A drone's four rotor arms come off for transport. Each plugs into the end of a carbon boom, and this part is the boom's half of that joint. Measure along the boom from the joint's face, with angles from straight up.

- The boom is 22 mm outside and 20 mm inside, and ends 14 mm behind the face. The joint there is permanent.
- The arm brings a 15.94 mm nose, 14 mm long, and a hand-turned collar threaded M25 x 1.
- A 15.9 mm round electrical socket sits behind the nose, from 14 to 28 mm. A groove along its underside clears the dowel, and the arm's keyed plug enters it at one angle only.
- A 2 mm key pin, 14 mm long, must stand out 8 mm at a radius of 10 mm. Its angle is -75, -25, 25 or 75 degrees, a different one at each corner.
- A 2 mm dowel from below, 24 mm behind the face, fixes the part's angle in the boom. It is 6 mm long and starts flush with the wing's saddle, a 25 mm sleeve round the boom, so it reaches 1.5 mm into the part's bore.
- Rotor thrust of 37 N acts up to 221 mm ahead of the face.
- 600 a year; joined and parted every flying day.

The thread is used every day and the fit decides how firmly the arm sits, so this is metal: 6061-T6, turned in two chuckings and anodised.

It is a sleeve 30 mm long with one 16 mm bore right through, which guides the arm's nose with 0.06 mm of play and houses the electrical socket behind it. The rear 16 mm is a 19.9 mm plug, bonded in the boom. The front 14 mm carries the M25 x 1 thread, and its shoulder butts on the boom's end.

Bending is greatest in the plug just inside the boom: 37 N x 235 mm = 8.7 N m. With a 1.95 mm wall the section modulus is 450 mm³, so the stress is 19 MPa.

I ream all four key holes in every piece, 1.98 mm wide and 6 mm deep, and press the pin into the one that its corner needs. One part then serves all four corners. The dowel's hole is 2.05 mm and goes through the plug's wall from below.

The part in FreeCAD (millimetres):

```python
"""Boom socket. Bonded in the boom; z runs from the joint's face toward the motor, x points up"""

import FreeCAD as App
import Part
from FreeCAD import Vector

PRESS = 0.02  # of a pin in its reamed hole
SADDLE_D = 25
PLUG_D = 19.9
NOSE_D = 16
THREAD_D = 25
THREAD_LONG = 14
KEY_R = 10
SOCKET_LONG = 30
KEY_DEEP = 6
KEY_TURNS = (-75, -25, 25, 75)  # each corner has its key pin at an angle of its own, so that an arm fits nowhere else
CLOCK_PIN = (2, 6)
CLOCK_HOLE = 2.05
SOCKET_PIN_Z = -24
X = Vector(1, 0, 0)
Z = Vector(0, 0, 1)

SOCKET_PIN = Vector(-SADDLE_D / 2, 0, SOCKET_PIN_Z)  # in a boom's end; it passes through saddle, boom and socket


def turned(outline):
    """A piece of revolution about z, from its (radius, z) outline."""
    points = [Vector(r, 0, z) for r, z in outline]
    face = Part.Face(Part.makePolygon(points + points[:1]))
    return Part.makeSolid(face.revolve(Vector(0, 0, 0), Z, 360))


def boom_socket_outline():
    r, t, p = NOSE_D / 2, THREAD_D / 2, PLUG_D / 2
    return [(r, -SOCKET_LONG), (p - 0.5, -SOCKET_LONG), (p, -SOCKET_LONG + 0.5), (p, -THREAD_LONG), (t - 0.8, -THREAD_LONG), (t, -THREAD_LONG + 0.8),
            (t, -0.8), (t - 0.8, 0), (r + 0.5, 0), (r, -0.5)]


KEY_HOLES = [App.Rotation(Z, turn).multVec(Vector(KEY_R, 0, -KEY_DEEP)) for turn in KEY_TURNS]

socket = turned(boom_socket_outline())
for place in KEY_HOLES:
    socket = socket.cut(Part.makeCylinder((2 - PRESS) / 2, KEY_DEEP, place))  # the key pin goes into its corner's hole
socket = socket.cut(Part.makeCylinder(CLOCK_HOLE / 2, CLOCK_PIN[1], SOCKET_PIN, X))

result = socket
Part.show(result)
```
